The gear train of a walking toy is built and tested as a unit before it goes into the torso. This part is the unit's housing, closed by a lid from above. Origin: the waist axis; heights from the waist seam; all in mm.
- A journal of 12.4 turns in it on the axis, at heights 4 to 5.3.
- Two steel pins, 2 × 18, stand at (-12.8, 2.3) and (-7.6, 12.5) from height 12.5. Their lowest gears begin at 17.9 and 20.5. The gears on them are 18.7 across; the motor's pinion, 6.3 across, drives them from (-20.6, 10.7).
- A steel shaft of 4 with a 2.8 spigot, which ends at height 2.5, turns at (12.3, 10.3). Its wheel, 26.6 across, rests at height 5.8, and has a moulding scar of up to 0.5 underneath, 6 from its centre.
- A wheel of 21.7 turns on the axis, at 17.9 to 20.2.
- The lid lies at 28.5, with screws at (15.5, -7), (-16, -9.8) and (0, 25.8).
- The torso halves clamp 2 mm of thickness, half on each side of y = 0, at x ±33.8, height 26.3, round spigots of 3.6.
- Twist about the axis: 0.25 N m.
- 100,000 a year; moulds may have two slides.

The case must hold four axes true to each other and hang in the torso by two points. It is one ABS moulding, open at the top, so one core forms every seat. Its wall of about 1.25 mm follows the gears like a belt.

- Two posts carry the pins. They are cored from below against sink marks. The first would stand only 0.1 mm from the 21.7 mm wheel, so its top is cut back to a circle of 22.6, which leaves 0.45 mm.
- The journal runs in a 12.6 mm hole, the spigot in one of 2.95.
- A ring 0.5 mm high carries the wheel on that spigot. Alone it would not surely keep the scar off the floor: a full scar would leave 0.5 - 0.5 = 0 mm, and rub. So the floor has a groove 0.3 mm deep under the scar's path, from radius 5 to 7 round the spigot's axis. A full scar clears it by 0.3 mm, and 1 mm of floor remains.
- Two ears, 2 mm thick, reach out to the torso's screws. The twist loads each with only 250/67.6 = 3.7 N. Their holes lie across the draw and need one slide.
- Three bosses take the lid's screws, each with a short spigot that locates the lid.

The model, in build123d:

```python
"""Gear case. From the waist seam, on the waist axis."""

import math
from build123d import *

def polar(r, angle, at=(0, 0)):
    return at[0] + r * math.cos(math.radians(angle)), at[1] + r * math.sin(math.radians(angle))


def slope(angle):
    return math.tan(math.radians(angle))


RIB = 1.2
DRAFT, RIB_DRAFT = 1.2, 0.6
PLAY = 0.1
RUN = 0.2
PILOT_D = 1.75
BOSS_D = 4.4
SPIGOT_D, SPIGOT_H = 3.6, 0.8
TORSO_SCREWS = [(-33.8, 26.3), (33.8, 26.3)]
PIN_D = 2
BEARING = 0.15
TIMING_SHAFT_D = 4
TIMING_SPIGOT_D = 2.8
FINE = 0.5
PINION = 10
WHEEL = 36
MAIN_WHEEL = 42
COARSE = 0.8
POST_TEETH = 8
TIMING_TEETH = 32
TIMING_WAY = 40
TIMING_APART, GEARS_APART = COARSE * (POST_TEETH + TIMING_TEETH) / 2, FINE * (PINION + WHEEL) / 2
FIRST_PIN_WAY, SECOND_PIN_WAY, MOTOR_WAY = 170, 63, 133
TIMING_AT, FIRST_PIN = polar(TIMING_APART, TIMING_WAY), polar(FINE * (PINION + MAIN_WHEEL) / 2, FIRST_PIN_WAY)
SECOND_PIN, MOTOR_AT = polar(GEARS_APART, SECOND_PIN_WAY, FIRST_PIN), polar(GEARS_APART, MOTOR_WAY, FIRST_PIN)
CASE_Z = 4
CASE_FLOOR = 5.3
CASE_TOP = 28.5
CASE_WALL = 1.25
CASE_ROUNDS = [((0, 0), 12.7), (TIMING_AT, 15.2), (SECOND_PIN, 11.2), (MOTOR_AT, 6), (FIRST_PIN, 11.3)]
LID_SCREWS = [(15.5, -7), (-16, -9.8), (0, 25.8)]
EAR_GAP = 1  # half the thickness of the gear case's ears, which the torso screws clamp
LOCK_Z = 5.8
TIMING_HUB_D = 7
MAIN_WHEEL_Z = (17.9, 20.2)
WHEEL_ROOM = (FINE * (MAIN_WHEEL + 2) + 0.6, MAIN_WHEEL_Z[0] - 1)  # diameter and floor of the main wheel's room beside the first pin's post
GEAR_Z = (23.1, 20.5, 17.9)
GEAR_PIN_Z = 12.5
JOURNAL_D = 12.4
TIMING_SHAFT_Z = (2.5, 36.5)
CUT = Mode.SUBTRACT


def spot(axis, u, v, w):
    """The point w along an axis, at u, v on the other two in the order x, y, z."""
    return Vector(*{"x": (w, u, v), "y": (u, w, v), "z": (u, v, w)}[axis])


def rect(u0, u1, v0, v1):
    return [(u0, v0), (u1, v0), (u1, v1), (u0, v1)]


def contour(corners, place, r=0, inset=0):
    """A closed wire through corners (u, v) or (u, v, radius), set in by inset; place(u, v) puts it in space."""
    points = [Vector(c[0], c[1]) for c in corners]
    hand = math.copysign(1, sum(a.cross(b).Z for a, b in zip(points, points[1:] + points[:1])))
    runs = []
    for k, corner in enumerate(corners):
        come, go = (points[k] - points[k - 1]).normalized(), (points[(k + 1) % len(points)] - points[k]).normalized()
        bend = math.atan2(come.cross(go).Z, come.dot(go))
        left = Vector(-(come + go).Y, (come + go).X).normalized()
        point = points[k] + left * (hand * inset / math.cos(bend / 2))
        radius = corner[2] if len(corner) > 2 else r
        if radius:
            radius = max(radius - inset * math.copysign(1, bend * hand), 0.1)
            back = radius * math.tan(abs(bend) / 2)
            runs.append([point - come * back, point + left * math.copysign(radius / math.cos(bend / 2) - radius, bend), point + go * back])
        else:
            runs.append([point])
    runs, edges = [[place(p.X, p.Y) for p in run] for run in runs], []
    for run, after in zip(runs, runs[1:] + runs[:1]):
        edges += [Edge.make_three_point_arc(*run)] if len(run) > 1 else []
        edges += [Edge.make_line(run[-1], after[0])] if (run[-1] - after[0]).length > 1e-5 else []
    return Wire(edges)


def prism(axis, corners, a, b, draft=0, r=0, inset=0):
    """An outline extruded along an axis from a to b, narrowing by draft."""
    def sketch(level, more=0):
        return Face(contour(corners, lambda u, v: spot(axis, u, v, level), r, inset + more))

    with BuildPart() as feature:
        if draft:
            loft([sketch(a), sketch(b, abs(b - a) * slope(draft))], ruled=True)
        else:
            extrude(sketch(a), amount=abs(b - a), dir=spot(axis, 0, 0, b - a).normalized())
    return feature.solid()


def rod(axis, d, at, a, b, draft=0):
    """A round pin or hole along an axis from a to b, d across at a, narrowing by draft."""
    plane, length = Plane(spot(axis, *at, a), x_dir=spot(axis, 0.6, 0.8, 0), z_dir=spot(axis, 0, 0, b - a)), abs(b - a)
    return Solid.make_cone(d / 2, d / 2 - length * slope(draft), length, plane) if draft else Solid.make_cylinder(d / 2, length, plane)


def turned(axis, profile, at=(0, 0), r=0):
    """A profile of (radius, height) or (radius, height, corner radius) revolved about an axis."""
    sketch = Face(contour(profile, lambda radius, w: spot(axis, at[0] + 0.6 * radius, at[1] + 0.8 * radius, w), r))
    with BuildPart() as feature:
        revolve(sketch, Axis(spot(axis, *at, 0), spot(axis, 0, 0, 1)))
    return feature.solid()


def union(*solids):
    return solids[0].fuse(*solids[1:]) if len(solids) > 1 else solids[0]


def spigot(axis, at, side, gap=0):
    """The chamfered end of a boss, which locates the lid."""
    tip, r = -side * (gap + SPIGOT_H), SPIGOT_D / 2
    return turned(axis, [(0, side * (gap + 0.5)), (r, side * (gap + 0.5)), (r, tip + side * 0.2), (r - 0.2, tip), (0, tip)], at)


def pilot(axis, at, side, depth, mouth=0):
    """The tapered hole for a thread-forming screw, from the end of its boss."""
    return rod(axis, PILOT_D + 0.05, at, mouth - side * 2, mouth + side * depth, RIB_DRAFT)


def bore(axis, d, a, b, at=(0, 0)):
    """A hole from a to b, with a lead-in at a."""
    way = math.copysign(1, b - a)
    return turned(axis, [(0, a - way), (d / 2 + 0.25, a - way), (d / 2 + 0.25, a), (d / 2, a + way * 0.3), (d / 2, b), (0, b)], at)


def case_outline():
    """Corners of the belt line round the gears."""
    normals = [math.atan2(b[1] - a[1], b[0] - a[0]) - math.acos((r - s) / math.dist(a, b)) for (a, r), (b, s) in zip(CASE_ROUNDS, CASE_ROUNDS[1:] + CASE_ROUNDS[:1])]
    bends = [(normals[k] - normals[k - 1]) % math.tau for k in range(len(normals))]
    return [(*polar(r / math.cos(bend / 2), math.degrees(normal - bend / 2), at), r) for (at, r), normal, bend in zip(CASE_ROUNDS, normals, bends)]


def case_form(wall=0):
    return prism("z", case_outline(), CASE_TOP + wall, CASE_Z + wall * (CASE_FLOOR - CASE_Z) / CASE_WALL, RIB_DRAFT, inset=wall * 0.99 - 0.25)


seats = ((FIRST_PIN, GEAR_Z[2] - PLAY), (SECOND_PIN, GEAR_Z[1] - PLAY))
with BuildPart() as case:
    add(case_form())
    add([rod("z", BOSS_D + 0.4, at, CASE_TOP, CASE_TOP - 5.6, RIB_DRAFT) for at in LID_SCREWS])
    # the ears that the torso's screws clamp
    blade = union(*(prism("z", rect(-40, 40, -EAR_GAP, EAR_GAP), CASE_TOP - 0.7, z, RIB_DRAFT) for z in (20, 32)))
    add([blade & prism("y", [(x / 2, z - 3.2), (x * 1.09, z - 3.2, 2.5), (x * 1.09, z + 3.2, 2.5), (x * 0.92, z + 3.2), (x * 0.9, CASE_TOP), (x / 2, CASE_TOP)], -2, 2) for x, z in TORSO_SCREWS])
    add([rod("y", SPIGOT_D + PLAY, at, -2, 2) for at in TORSO_SCREWS], mode=CUT)
    add(case_form(CASE_WALL), mode=CUT)
    # posts for the gear pins, cored from below
    for at, top in seats:
        add(rod("z", 4.2, at, top, CASE_Z + 0.5, -RIB_DRAFT))
        add([bore("z", PIN_D + PLAY / 2, top, GEAR_PIN_Z, at), rod("z", 2.2, at, CASE_Z - 1, GEAR_PIN_Z - RIB, RIB_DRAFT)], mode=CUT)
    add(rod("z", WHEEL_ROOM[0], (0, 0), WHEEL_ROOM[1], MAIN_WHEEL_Z[1], -DRAFT), mode=CUT)
    add([rod("z", 5.6, TIMING_AT, CASE_Z + 0.5, TIMING_SHAFT_Z[0] - PLAY, DRAFT), *(Pos(0, 0, CASE_TOP) * spigot("z", at, -1) for at in LID_SCREWS)])
    add([pilot("z", at, -1, 7, CASE_TOP) for at in LID_SCREWS], mode=CUT)
    add([rod("z", JOURNAL_D + RUN, (0, 0), 0, 7), bore("z", TIMING_SPIGOT_D + BEARING, CASE_FLOOR, 0, TIMING_AT)], mode=CUT)
    # the timing wheel's thrust ring lifts it by as much as its gate's scar may stand proud
    with BuildSketch(Plane.XY.offset(LOCK_Z)), Locations(TIMING_AT):
        Circle(TIMING_HUB_D / 2)
        Circle(TIMING_SHAFT_D / 2 + 0.3, mode=CUT)
    extrude(amount=CASE_Z + 0.5 - LOCK_Z)
    # a groove in the floor, 0.3 deep, keeps a full scar from rubbing
    add(turned("z", rect(5, 7, CASE_FLOOR - 0.3, CASE_FLOOR + 1), TIMING_AT), mode=CUT)

result = case.part
```
